- Middle section of a servomotor's body: holds the rear shaft bearing, the encoder and a rotatable cable connector. 20,000 a year.
- Datum: shaft axis and front joint face; distances run rearward.
- Front neighbour: 54 mm bore, 6 mm deep, four M3 threads at 51.8 (across) × 33 mm.
- Bearing 28 × 8 mm, front face at 23.5 mm, fixed both ways.
- Lead guard, a tube round the shaft that keeps the leads off it: bonded 3.8 mm deep into the front of the bearing's 28 mm bore, its rim against the hub's face at 18 mm.
- Encoder, 36 mm across, behind the bearing; its mount takes two M2.5 screws 43 mm apart, across, at 38.5 mm.
- Rear cover at 51 mm: 51 mm spigot, 5.5 mm long, four M3 screws at 31 (across) × 50 mm.
- Connector on top: axis at 22.5 mm, seat 30 mm above the shaft axis, four M3 screws in a 22.6 mm square. Its 18 mm neck reaches 4 mm in and turns. Leads run from it to both sides of the bearing; an earth lead ends here.
- Loads: 70 N at the bearing; at the connector, 150 N down, 39.5 mm off its axis, and 6 Nm.
- Dust-tight and jet-proof to IP65; at most 58 mm wide.

Three neighbours and a bearing must line up, and rooms are needed on both sides of that bearing. One die casting in A380 gives both: cores from each end form the rooms, and the seats are then turned.

The cores meet at a web 3.5 mm thick, at 31.5 mm. A 35 mm hub in front of it holds the bearing, which sits between the web and a circlip groove. A curved slot 4.4 mm wide lets leads through the web to the encoder, and a boss beside it takes the earth screw.

Two posts rise from the web to 38.5 mm for the encoder's mount. The front spigot is 0.04 mm smaller than its bore and has a groove 1.2 mm deep, which squeezes a 1.5 mm O-ring by 20 %. Ears 5 mm thick take the front screws.

On top, a pad carries the connector's screws. The 18 mm bore in it guides the neck's lower end, so a push on the connector isn't borne by the connector's own seat alone.

The part in build123d (millimetres):

```python
"""Middle housing, built along Z, which runs rearward from the front joint face, with Y up.

REAR_AT, REAR_HUB_AT, WEB_AT, COUPLING_AT and SWIVEL_AT count from the motor's front flange, HOUSING_L ahead of that face.
"""

import functools
import math
from build123d import *

SIDE = 58
HALF = SIDE / 2
LEAD, SEAM, CAST_R = 0.5, 0.3, 0.7  # lead-in chamfers; broken edges at the joints; rounded edges of bosses, ears and flanges
DRAFT = 1
BANDED = [(18.2, HALF, 2), (23.7, 13.4, 3), (HALF, 13.2, 2)]
BOSS_Y, FLANK = 20.4, (BANDED[1][0] - BANDED[0][0]) / (HALF - BANDED[1][1])
BOSSED = [BANDED[0], (BANDED[0][0] + FLANK * (HALF - BOSS_Y), BOSS_Y, 1.5), (HALF, 19.7, 2)]
HOUSING_L = 86.5
MIDDLE_L = 51
EAR_T = 5
EAR_SCREWS, COVER_SCREWS = (51.8, 33), (31, 50)
PAD, PAD_H, PAD_R, SWIVEL_AT = 28.6, 1, 3, 109
M3, M25 = (3, 0.5, 3.4), (2.5, 0.45, 2.9)
CASE_THREAD = 7
PAD_THREAD = 5.8
LID_THREAD = 7.8
DRILL_PAST = 1  # a tap drill goes this far beyond the thread
FRONT_SPIGOT_D, REAR_SPIGOT_D, SPIGOT_L, SPIGOT_WALL, SPIGOT_PLAY = 54, 51, 5.5, 2.5, 0.04
GROOVE_W = 2
GROOVE_H = 1.2
GROOVE_AT = 1.8
REAR_BEARING, REAR_AT = (12, 28, 8), 110  # 6001, fixed
BORE_CLIP = (29.4, 1.2, 1.3)
HUB_D, REAR_HUB_AT, REAR_HOLE, WEB_T, CORE_R, ROOT_R = 35, 104.5, 24, 3.5, 1, 0.5
WEB_AT = REAR_AT + REAR_BEARING[2]
ENCODER_ROOM_D = 50
WIRE_HOLE_D, SLOT_R, SLOT_W, SLOT_ANGLE = 17, 20.7, 4.4, 22  # the slot in the web passes sensor plug, earth lug and contacts
COUPLING_AT = 125
COUPLING_PITCH = 43
POST_D = 6.4
EARTH_R = 19.6
EARTH_ANGLE = 142
EARTH_BOSS_H = 3
BASE_SCREWS = 22.6
NECK_D = 18
NECK_END = -4
LOW = (Align.CENTER, Align.CENTER, Align.MIN)
SLOPE = math.tan(math.radians(DRAFT))


def polar(r, angle):
    return r * math.cos(math.radians(angle)), r * math.sin(math.radians(angle))


def grid(size):
    return [(i * size[0] / 2, j * size[1] / 2) for i, j in ((1, 1), (-1, 1), (-1, -1), (1, -1))]


def shape(corners, plane=Plane.XY):
    """A polygon; a corner with a third number is rounded by that radius."""
    area = sum(a[0] * b[1] - a[1] * b[0] for a, b in zip(corners, corners[1:] + corners[:1]))
    with BuildSketch(plane) as sketch:
        Polygon(*[c[:2] for c in (corners if area > 0 else corners[::-1])], align=None)
        for x, y, *radius in corners:
            if radius:
                fillet(sketch.vertices().sort_by_distance((x, y, 0))[0], radius[0])
    return sketch.sketch


def both_sides(half):
    return [*half, *[(-x, *rest) for x, *rest in half[::-1]]]


def section(quarter, z=0):
    """The body's outline from one quarter of it."""
    return shape(both_sides([*quarter, *[(x, -y, r) for x, y, r in quarter[::-1]]]), Plane.XY.offset(z))


def profile(corners):
    """Half a section (radius, z), to be revolved about Z."""
    return shape(corners, Plane.XZ)


def ring(inner, outer, z0, z1):
    return profile([(inner / 2, z0), (outer / 2, z0), (outer / 2, z1), (inner / 2, z1)])


def tapped(screw, depth, sink=None, angle=90):
    """A tapped hole from z = 0 down, with its countersink and the point of its drill."""
    d, pitch, _ = screw
    core, mouth, end = (d - pitch) / 2, (sink or d + pitch) / 2, depth + DRILL_PAST
    with BuildPart() as hole:
        revolve(profile([(0, 0), (mouth, 0), (d / 2, (d / 2 - mouth) / math.tan(math.radians(angle / 2))), (d / 2, -depth),
                         (core, -depth), (core, -end), (0, -end - core / math.tan(math.radians(70)))]), Axis.Z)
    return hole.part


def end_edges(builder):
    faces = builder.faces().sort_by(Axis.Z)
    return faces[0].edges() + faces[-1].edges()


def spigot(d):
    """Outside of a housing spigot, from its tip up to the joint face at z = 0."""
    r, tip, groove = (d - SPIGOT_PLAY) / 2, -SPIGOT_L, d / 2 - GROOVE_H
    return [(r - LEAD, tip), (r, tip + LEAD), (r, -GROOVE_AT - GROOVE_W), (groove, -GROOVE_AT - GROOVE_W), (groove, -GROOVE_AT), (r, -GROOVE_AT), (r, 0)]


def socket(d, face):
    """The bore that takes a spigot, from the joint face down."""
    r = d / 2
    return [(r + LEAD, face), (r, face - 2 * LEAD), (r, face - SPIGOT_L - LEAD)]


HUB_Z, WEB_Z, POST_Z, SWIVEL_Z = (a - HOUSING_L for a in (REAR_HUB_AT, WEB_AT, COUPLING_AT, SWIVEL_AT))
PAD_TOP = Plane((0, HALF + PAD_H, SWIVEL_Z), x_dir=(1, 0, 0), z_dir=(0, 1, 0))


@functools.cache
def middle_skin():
    """Ears, banded body and the pad under the connector."""
    with BuildPart() as skin:
        extrude(section(BOSSED), EAR_T)
        fillet(skin.edges().group_by(Axis.Z)[-1], CAST_R)
        extrude(section(BANDED, EAR_T - 1), MIDDLE_L - EAR_T + 1)
        with BuildSketch(PAD_TOP):
            RectangleRounded(PAD, PAD, PAD_R)
        extrude(amount=-PAD_H)
    return skin.part


@functools.cache
def middle_front_room():
    """The cored wire chamber round the hub of the rear bearing."""
    mouth, hub = FRONT_SPIGOT_D / 2 - SPIGOT_WALL, HUB_D / 2
    with BuildPart() as room:
        revolve(profile([(0, -SPIGOT_L), (mouth, -SPIGOT_L), (mouth - (WEB_Z + SPIGOT_L) * SLOPE, WEB_Z, CORE_R / 2), (hub + 0.2, WEB_Z, CORE_R / 2),
                         (hub - 0.2, HUB_Z, CORE_R), (0, HUB_Z)]), Axis.Z)
        with Locations((*polar(EARTH_R, EARTH_ANGLE), WEB_Z - EARTH_BOSS_H)):
            Cone(POST_D / 2 + 0.3, POST_D / 2 + 0.5, EARTH_BOSS_H + 1, align=LOW, mode=Mode.SUBTRACT)
    return room.part


@functools.cache
def middle_rear_room():
    """The cored encoder room with the two posts of the coupling, and the wire slot through the web."""
    mouth, floor = ENCODER_ROOM_D / 2, WEB_Z + WEB_T
    with BuildPart() as room:
        revolve(profile([(0, MIDDLE_L), (mouth, MIDDLE_L), (mouth - (MIDDLE_L - floor) * 2 * SLOPE, floor, CORE_R), (0, floor)]), Axis.Z)
        with BuildSketch(Plane.XY.offset(POST_Z)):
            with GridLocations(COUPLING_PITCH + POST_D, 0, 2, 1):
                SlotCenterToCenter(POST_D, POST_D)
        extrude(amount=floor - POST_Z - 1, taper=-3 * DRAFT, mode=Mode.SUBTRACT)
        fillet(room.edges(Select.NEW), ROOT_R)
        with BuildSketch(Plane.XY.offset(WEB_Z - 1)):
            SlotArc(Edge.make_circle(SLOT_R, start_angle=90 - SLOT_ANGLE, end_angle=90 + SLOT_ANGLE), SLOT_W)
        extrude(amount=WEB_T + 1, taper=-2 * DRAFT)
    return room.part


def middle_wire_hole():
    with BuildPart() as hole:
        with BuildSketch(PAD_TOP):
            Circle(WIRE_HOLE_D / 2)
        extrude(amount=-(HALF + PAD_H - SLOT_R), taper=2 * DRAFT)
    return hole.part


def neck_seat():
    """The bore in the pad that pilots the connector and guides the lower end of its neck."""
    r = NECK_D / 2
    return [(r + LEAD, 0), (r, -LEAD), (r, NECK_END - LEAD)]


def middle_bearing_seat():
    seat = REAR_BEARING[1] / 2
    return [(seat + LEAD, HUB_Z), (seat, HUB_Z + LEAD), (seat, WEB_Z), (REAR_HOLE / 2, WEB_Z), (REAR_HOLE / 2, WEB_Z + WEB_T)]


@functools.cache
def make_middle_housing():
    clip = REAR_AT - HOUSING_L
    with BuildPart() as middle:
        add(middle_skin())
        chamfer(end_edges(middle), SEAM)
        revolve(profile([(0, -SPIGOT_L), *spigot(FRONT_SPIGOT_D), (0, 0)]), Axis.Z)
        for room in (middle_front_room(), middle_rear_room(), middle_wire_hole()):
            add(room, mode=Mode.SUBTRACT)
        revolve(profile([(0, HUB_Z), *middle_bearing_seat(), (0, WEB_Z + WEB_T)]), Axis.Z, mode=Mode.SUBTRACT)
        revolve(ring(0, BORE_CLIP[0], clip - BORE_CLIP[2], clip), Axis.Z, mode=Mode.SUBTRACT)
        seat = socket(REAR_SPIGOT_D, MIDDLE_L)
        revolve(profile([(0, MIDDLE_L), *seat, (0, seat[-1][1])]), Axis.Z, mode=Mode.SUBTRACT)
        with Locations(grid(EAR_SCREWS)):
            Cylinder(M3[2] / 2, EAR_T, align=LOW, mode=Mode.SUBTRACT)
        with Locations([(x, y, MIDDLE_L) for x, y in grid(COVER_SCREWS)]):
            add(tapped(M3, CASE_THREAD), mode=Mode.SUBTRACT)
        with BuildPart(mode=Mode.PRIVATE) as counterbore:
            revolve(profile([(0, 0), *neck_seat(), (0, NECK_END - LEAD)]), Axis.Z)
        with Locations(PAD_TOP):
            add(counterbore.part, mode=Mode.SUBTRACT)
            with GridLocations(BASE_SCREWS, BASE_SCREWS, 2, 2):
                add(tapped(M3, PAD_THREAD), mode=Mode.SUBTRACT)
        with Locations([(x * COUPLING_PITCH / 2, 0, POST_Z) for x in (1, -1)]):
            add(tapped(M25, LID_THREAD), mode=Mode.SUBTRACT)
        with Locations((*polar(EARTH_R, EARTH_ANGLE), WEB_Z + WEB_T)):
            add(tapped(M3, WEB_T + EARTH_BOSS_H + 1), mode=Mode.SUBTRACT)
    return middle.part


result = make_middle_housing()
```
